- Keeps the anode and cathode of a flat wound cell from touching, while ions pass between them once it is wetted.
- Datum: the roll's middle, both lengthwise and across. Turns count from the core.
- Anode: 50.5 mm wide, turns 1 to 11. Cathode: 48 mm wide, entering in turn 3 and ending in turn 12 as the outer wrap.
- The flats are 48 mm long between bends.
- The roll goes into a cup 56.2 mm long at its foot and 3.9 mm deep.
- Dried under vacuum at 70 °C, then soaked in organic electrolyte for 15 h at 45 °C.
- One set per cell, 50,000 sets a year.

Each cathode face needs its own barrier, so the set is two webs of microporous polyethylene, 25 µm thick, wound in with the electrodes. The pores close only near 130 °C, well above the drying oven.

At 53 mm, the webs are the widest strips in the roll. They pass the anode by 1.25 mm and the cathode by 2.5 mm a side, so a small wander in winding does not bring two foil edges together. At its foot, the cup still has about 1.6 mm free at each end.

Both webs start in the first turn, nearly two turns before the cathode, so they are already held when it enters. The inner web runs on for three quarters of a turn past the anode's end, so that the anode's cut edge stays covered. The other web stops earlier, which saves film where nothing needs parting.

The part in CadQuery (millimetres):

```python
"""Separator. Two webs of microporous PE, one on each face of the cathode, which lie on each other at both ends."""

import cadquery as cq

TAB_T = 0.1
AL_FOIL, LCO, CU_FOIL, GRAPHITE, SEPARATOR = 0.016, 0.027, 0.01, 0.032, 0.025
SEPARATOR_W = 53
FLAT = 48
ANODE_TURNS, CATHODE_TURNS = 11, 10
GAP = 0.01  # what pressing leaves open of the mandrel's slot, and behind the anode's end
WELD_TAPE_T = 0.03
TAPE_T = 0.025
STEP_X, LCO_X, TAPE_X, GRAPHITE_X, HEAD_X = 2.5, 9, 14, 16, 19
QUARTERS = [(1, -1), (-1, -1), (-1, 1), (1, 1)]
ENTRY, STOP = 8, 4 * ANODE_TURNS
COATED, TAIL = range(ENTRY + 4, STOP), ENTRY + 4 * CATHODE_TURNS - 1
PLIES = {  # from the inside outward: thickness, the quarters that hold it, and how far from the middle it begins and ends
    "gap": (GAP, [2, 3, STOP]),
    "upper crank tape": (WELD_TAPE_T, [1]),
    "negative tab": (TAB_T, [1]),
    "inner graphite": (GRAPHITE, COATED, GRAPHITE_X, GRAPHITE_X),
    "copper": (CU_FOIL, range(STOP), GRAPHITE_X, GRAPHITE_X),
    "outer graphite": (GRAPHITE, COATED, GRAPHITE_X, GRAPHITE_X),
    "lower crank tape": (WELD_TAPE_T, [1]),
    "inner separator": (SEPARATOR, range(1, STOP + 3), STEP_X, STEP_X),
    "inner weld tape": (WELD_TAPE_T, [STOP]),
    "inner edge tape": (TAPE_T, [ENTRY, COATED[0], COATED[-1]]),
    "inner LCO": (LCO, COATED, LCO_X, LCO_X),
    "aluminium": (AL_FOIL, range(ENTRY, TAIL + 1), HEAD_X, TAPE_X),
    "outer LCO": (LCO, range(ENTRY, STOP - 4), LCO_X, LCO_X),
    "outer edge tape": (TAPE_T, [ENTRY, COATED[-1] - 4]),
    "positive tab": (TAB_T, [STOP]),
    "outer weld tape": (WELD_TAPE_T, [STOP]),
    "outer separator": (SEPARATOR, range(1, STOP - 1), STEP_X, STEP_X),
    "closing tape": (TAPE_T, [TAIL]),
}


def level(name, quarter):
    """(inner z, outer z) of a ply in that quarter, from the core: it lies tight on all that was wound before it."""
    stack = [(ply, q) for q in range(quarter % 4, quarter + 1, 4) for ply in PLIES if q in PLIES[ply][1]]
    z = sum(PLIES[ply][0] for ply, _ in stack[:stack.index((name, quarter))])
    return [QUARTERS[quarter % 4][1] * height for height in (z, z + PLIES[name][0])]


def stations(name):
    """A ply's course: its inner and outer point, (x, z), at both ends of each quarter."""
    _, quarters, start, end = PLIES[name]
    course = [[q, x] for q in quarters for x in ((STEP_X, FLAT / 2) if q % 2 else (FLAT / 2, STEP_X))]
    course[0][1], course[-1][1] = start, end
    return [[(QUARTERS[q % 4][0] * x, z) for z in level(name, q)] for q, x in course]


def winding(width, *names):
    """Plies wound about y: flats joined by half circles. Plies that lie on each other are drawn as one"""
    section = cq.Sketch()
    for name in names:
        inner, outer = zip(*stations(name))
        points = inner + outer[::-1]  # out along the inner face, back along the outer one
        outline = cq.Workplane().moveTo(*points[0])
        for a, b in zip(points, points[1:]):
            if abs(a[0]) == abs(b[0]) == FLAT / 2:
                crown = (a[0] * (1 + abs(b[1] - a[1]) / FLAT), (a[1] + b[1]) / 2)
                outline = outline.threePointArc(crown, b)
            else:
                outline = outline.lineTo(*b)
        section = section.face(outline.close().val())
    return cq.Workplane("XZ", origin=(0, width / 2, 0)).placeSketch(section.clean()).extrude(width)


result = winding(SEPARATOR_W, "inner separator", "outer separator")
```
